The undriven front wheel of a rail-mounted storage crane needs an axle that turns with it.

From the wheel's middle plane: the wheel is 80 mm wide and has an 80 mm bore. A bought keyless cone clamp, 50 x 80 and 64 mm long, sits in that bore and grips the axle. On each side a flanged bearing unit with a 50 mm bore is bolted on. Its inner ring reaches from 103 to 155 mm and is held to the axle by grub screws.

Count on 10 kN at the wheel with braking included, reversing in the axle with every turn, at up to 2 m/s on a 250 mm wheel. On site the axle must draw out sideways through both bearings. We build 12 cranes a year, one such axle in each.

Both neighbours have a 50 mm bore, and the axle has to slide out through them. That rules out shoulders, so it is a plain bar turned to 49.97 mm over its whole length. The 0.03 mm of play lets it pass the bearings by hand. The cone clamp takes up the play at the wheel and needs no keyway, so nothing notches the bar where it bends most.

Each bearing carries 5 kN. From the middle of its ring to the wheel's middle is 129 mm, so the moment is at most 645 N m and the stress 53 MPa. It reverses each turn and coincides with the clamp's pressure. 42CrMo4, quenched and tempered, has ample reserve for both.

The length is 320 mm, so each end stands about 5 mm proud of the bearing ring and the grub screws bear on full metal. Both ends have a 1 mm chamfer to enter the bores.

CAD program (FreeCAD, mm):

```python
"""Wheel axle."""

import FreeCAD as App
import Part
from FreeCAD import Vector

AXLE_D = 50
AXLE_L = 320
SHAFT_PLAY = 0.03

# Half section of the shaft, with a lead-in on each outer corner
edge = 1
r = (AXLE_D - SHAFT_PLAY) / 2
start, end = -AXLE_L / 2, AXLE_L / 2
profile = [
    (0, start),
    (r - edge, start),
    (r, start + edge),
    (r, end - edge),
    (r - edge, end),
    (0, end),
    (0, start),
]

face = Part.Face(Part.makePolygon([Vector(x, 0, z) for x, z in profile]))
result = face.revolve(Vector(0, 0, 0), Vector(0, 0, 1), 360)
Part.show(result)
```
